- The pull cord of a robotic finger ends here: it is tied to this part by hand, and must be easy to untie and tie again when the finger is adjusted.
- Cord: 0.6 mm polyethylene braid, up to 70 N, pulling along the surface while the finger is straight. As the end joint bends, the pull lifts: at about 60° it stands straight out of a finger's surface, and beyond that it leans over the part toward the fingertip. On the thumb it lifts to about 40°. Up to 50 N is left in the cord then.
- Seat: a 2.5 mm hole in an aluminium knuckle, with at least 3.2 mm of depth. On the thumb the hole passes through a tube's wall first, 1.3 mm thick and drilled 2.6 mm; the knuckle's own wall is only 1.4 mm there, with a hollow behind it. There the part also keeps the tube from sliding off.
- On a finger, the knuckle's collar stands 2.2 mm from the hole's middle, on the fingertip's side, and 1.9 mm above the surface.
- The cord should pull close to the surface, within 0.5 mm, so that its lever stays as planned.
- 100 a year, five to each hand. Dry rooms.

Tying and untying call for a smooth post with a head, and 70 N on something this small calls for metal. I turn it from brass C360 and nickel-plate it, for a smooth surface under the braid.

- The shank is 2.52 mm for a light press in the 2.5 mm hole, and 3.2 mm long. That is enough to pass a thin tube wall and pin the knuckle inside. The press also holds the pull out of the hole: at 100 MPa of contact and a friction of 0.1, the 2.9 mm of full shank hold about 230 N, and the 1.4 mm in the thumb's knuckle about 110 N.
- The neck starts right at the surface: 2 mm across and 0.8 mm high, room for one 0.6 mm cord. The pull acts about 0.4 mm up.
- Bending at the neck's root, finger straight: 70 N x 0.4 mm = 28 N mm, about 36 MPa. Brass bears that.
- Finger bent: the cord turns up round the head's rim and pulls 1.9 mm off the axis. 50 N x 1.9 mm = 95 N mm gives 121 MPa, with 16 MPa of tension on top: 137 MPa, and about 160 MPa with the cord right over the head's edge. Half-hard C360 yields at about 310 MPa. This pull sets the neck's size: at 1.4 mm it would see 353 + 32 = 385 MPa, and bend.
- The head is 3.2 mm across and 0.7 mm thick. It overhangs the neck by 0.6 mm all round, so the knot can't ride off. On a finger it leaves 0.6 mm to the collar, which just lets the cord past, and 0.9 mm at the rounded edges, where the cord is led in. A 3.6 mm head would leave only 0.4 mm, too tight for a 0.6 mm cord that is tied by hand.
- A bent finger pulls the cord over the head's lower edge. Left sharp, it may cut the braid, and plating doesn't round it, so I round the rim by 0.3 mm, below and above.

The model, in FreeCAD:

```python
"""Tendon stud."""

import FreeCAD as App
import Part
from FreeCAD import Vector

LEAD_IN = 0.3
LUG_SHANK = 2.5
LUG_SHANK_L = 3.2
LUG_PRESS = 0.02
STUD_D, STUD_NECK_H, STUD_H = 3.2, 0.8, 1.5  # the tendon is tied round its neck
STUD_NECK_D = 2  # a bent finger pulls at the head's rim, and would bend a 1.4 neck
STUD_ROUND = 0.3  # the tendon runs over the head's rim

# A shank that is pressed in, under a round head
shank = (LUG_SHANK + LUG_PRESS) / 2
lead_in = Part.makeCone(shank - LEAD_IN, shank, LEAD_IN, Vector(0, 0, -LUG_SHANK_L))
body = Part.makeCylinder(shank, LUG_SHANK_L - LEAD_IN, Vector(0, 0, LEAD_IN - LUG_SHANK_L))
neck = Part.makeCylinder(STUD_NECK_D / 2, STUD_NECK_H)
head = Part.makeCylinder(STUD_D / 2, STUD_H - STUD_NECK_H, Vector(0, 0, STUD_NECK_H))

stud = lead_in.multiFuse([body, neck, head]).removeSplitter()
rims = [e for e in stud.Edges if isinstance(e.Curve, Part.Circle) and abs(e.Curve.Radius - STUD_D / 2) < 0.01]
stud = stud.makeFillet(STUD_ROUND, rims)

result = stud
Part.show(result)
```
